The lower shell of a drone's camera pod holds five cameras and keeps rain off them. Heights are above the ground, radii from the pod's vertical axis.

- Cameras, 85 g each: one looks down, lens front at height 61. Four look outward and down at 45°, at 0°, 90°, 180° and 270°, lens fronts at radius 55, height 74. Lenses are 26 wide, 16 long; ear holes 37 apart.
- A glass window, 30 × 1.5, stands 0.5 in front of each lens.
- Upper cover: radius 97 at the seam, height 147. Its foot, at height 142, presses a 3 thick foam ring, radius 90 to 96. M3 screws at radius 74, above the 45° cameras, leave the cover at height 140 and end at 136.
- At 217° the cover's panel fills a gap in the rim down to height 119, 58 wide below and 76 above.
- Keep 50 above the ground.
- Landings at 2.5 g; 60 a year.

Four camera seats at 45° would need four slides in a mould, too much for 60 shells a year. Sintered PA12 makes them in one piece, and paint closes its surface.

The shell is 2.4 mm thick, with its lowest point at height 57. Each camera has a hood, 34.5 mm outside, bored 26.6 for the lens and 30.6 for the window, with bosses for two tapping screws. Glass and lens are thus aligned by the same piece.

Near the rim a ledge at height 140 reaches in to radius 88 and carries the foam ring. The 2 mm left under the cover's foot squeezes it. Four lugs beside it have 4 mm holes for threaded brass inserts, since the cover will be opened often. A wall behind the rim's gap keeps the shell closed there.

Four 3 mm holes at the bottom drain water. At 2.5 g the cameras weigh 10.4 N, under 3 N a lug besides the shell's own weight.

CAD program (CadQuery, mm):

```python
"""Pod bowl."""

from math import cos, radians, sin
import cadquery as cq

LEAD_IN = 0.5
BOWL = ((0, 57), (35, 59), (65, 66), (86, 80), (100, 100), (105, 122), (100, 147))  # radius, height
POD_SEAM_R, POD_SEAM = BOWL[-1]
POD_WALL = 2.4
POD_PLAY = 0.3
SEAM_PLAY = 0.6
NOTCH_ANGLE, NOTCH_Z, NOTCH_FOOT, NOTCH_MOUTH, NOTCH_CORNER, PANEL_INSET = 217, 119, 58, 76, 6, 1.2
POD_SCREW_R, POD_LUG_Z, POD_BOSS_D = 74, 140, 9
LEDGE_R = 88
DRAIN_D = 3
DRAIN_R = 21
INSERT_D, INSERT_L, PILOT_HOLE = 4, 6, 2.3
OBLIQUE, OBLIQUE_AT, NADIR_Z = 45, (55, 74), 61  # lens fronts
LENS_D = 26
LENS_L = 16
CAMERA_EARS = 37
WINDOW_D = 30
WINDOW_GAP = 0.5
HOOD_D = 34.5


def polar(r, angle, y=0):
    a = radians(angle)
    return r * cos(a) - y * sin(a), r * sin(a) + y * cos(a)


def mirrored(half):
    """A closed outline from its right half."""
    return [*half, *[(-u, v) for u, v in reversed(half)], half[0]]


POD_SCREWS = [polar(POD_SCREW_R, a) for a in (0, 90, 180, 270)]
CAMERAS = [
    cq.Location((0, 0, NADIR_Z)),
    *[
        cq.Location((0, 0, 0), (0, 0, 1), a) * cq.Location((OBLIQUE_AT[0], 0, OBLIQUE_AT[1]), (0, 1, 0), -OBLIQUE)
        for a in (0, 90, 180, 270)
    ],
]


def bowl_body(inset, past=0):
    """The bowl as a solid, inset from its outside; past carries it on above the seam."""
    ends = ((1, 0), (-0.35, 1))
    outside = cq.Edge.makeSpline([cq.Vector(*q) for q in BOWL], [cq.Vector(*t) for t in ends])
    points = [(0, BOWL[0][1] + inset)]
    for i in range(1, 12):
        q, t = outside.positionAt(i / 12), outside.tangentAt(i / 12)
        points.append((q.x - t.y * inset, q.y + t.x * inset))
    points.append((POD_SEAM_R - inset, POD_SEAM))
    profile = cq.Workplane("XZ").spline(points, tangents=ends)
    if past:
        profile = profile.lineTo(POD_SEAM_R - inset, POD_SEAM + past)
    return profile.lineTo(0, POD_SEAM + past).close().revolve(360, (0, 0, 0), (0, 1, 0))


def notch_body(inset):
    """The notch in the bowl's rim that the cover's service panel fills."""
    flare = (NOTCH_MOUTH - NOTCH_FOOT) / 2 / (POD_SEAM - NOTCH_Z)
    outline = (
        cq.Sketch()
        .polygon(mirrored([(NOTCH_FOOT / 2 - inset, NOTCH_Z + inset), (NOTCH_MOUTH / 2 + 2 * flare - inset, POD_SEAM + 2)]))
        .vertices("<Y")
        .fillet(NOTCH_CORNER)
    )
    return (
        cq.Workplane("YZ", origin=(70, 0, 0))
        .placeSketch(outline)
        .extrude(50)
        .rotate((0, 0, 0), (0, 0, 1), NOTCH_ANGLE)
    )


def pod_bowl():
    recess = PANEL_INSET + POD_WALL + SEAM_PLAY
    lug_plane = cq.Workplane("XY", origin=(0, 0, POD_LUG_Z))

    # the wall that closes the notch behind the panel
    above = cq.Workplane("XY", origin=(0, 0, POD_LUG_Z)).box(400, 400, 50, centered=(True, True, False))
    backing = notch_body(-POD_WALL).cut(above).cut(bowl_body(recess + POD_WALL, past=3))

    # lens hoods with their screw bosses, and lugs for the cover
    hood_plane = cq.Workplane("XY", origin=(0, 0, LENS_L))
    hood = (
        hood_plane.circle(HOOD_D / 2).extrude(-55)
        .union(cq.Workplane("XY", origin=(0, 0, LENS_L)).slot2D(CAMERA_EARS + 7, 7, 90).extrude(-55))
    )
    fittings = lug_plane.polarArray(POD_SCREW_R + 18, 0, 360, 4).slot2D(36 + POD_BOSS_D + 1, POD_BOSS_D + 1).extrude(-12)
    for camera in CAMERAS:
        fittings = fittings.union(hood.val().moved(camera))
    # the gasket's ledge
    ledge = cq.Workplane("XY", origin=(0, 0, POD_LUG_Z)).circle(2 * LEDGE_R).circle(LEDGE_R).extrude(-POD_WALL)
    fittings = fittings.union(ledge).union(backing).intersect(bowl_body(POD_WALL / 3))

    notch = notch_body(0).cut(bowl_body(recess, past=3))

    drains = (
        cq.Workplane("XY", origin=(0, 0, NADIR_Z))
        .polarArray(DRAIN_R, 45, 360, 4)
        .circle(DRAIN_D / 2)
        .extrude(-10)
    )

    # lens bore with its lead-in, the window's bore in front of it, and the camera's screw holes
    lens_r = LENS_D / 2 + POD_PLAY
    window_r = WINDOW_D / 2 + POD_PLAY
    optics = (
        cq.Workplane("XZ")
        .polyline([
            (0, LENS_L),
            (lens_r + LEAD_IN, LENS_L),
            (lens_r, LENS_L - LEAD_IN),
            (lens_r, -WINDOW_GAP),
            (window_r, -WINDOW_GAP),
            (window_r, -WINDOW_GAP - 50),
            (0, -WINDOW_GAP - 50),
        ])
        .close()
        .revolve(360, (0, 0, 0), (0, 1, 0))
        .union(
            cq.Workplane("XY", origin=(0, 0, LENS_L))
            .pushPoints([(0, -CAMERA_EARS / 2), (0, CAMERA_EARS / 2)])
            .circle(PILOT_HOLE / 2)
            .extrude(-8.5)
        )
    )

    inserts = (
        cq.Workplane("XY", origin=(0, 0, POD_LUG_Z))
        .pushPoints(POD_SCREWS)
        .circle(INSERT_D / 2)
        .extrude(-(INSERT_L + 1.5))
    )

    bowl = bowl_body(0).cut(bowl_body(POD_WALL, past=1)).union(fittings).cut(notch).cut(drains)
    for camera in CAMERAS:
        bowl = bowl.cut(optics.val().moved(camera))
    return bowl.cut(inserts)


# the bowl is sintered on its edge, across the powder bed's diagonal
result = pod_bowl().rotate((0, 0, 0), (0, 1, 0), 90).rotate((0, 0, 0), (0, 0, 1), 45)
```
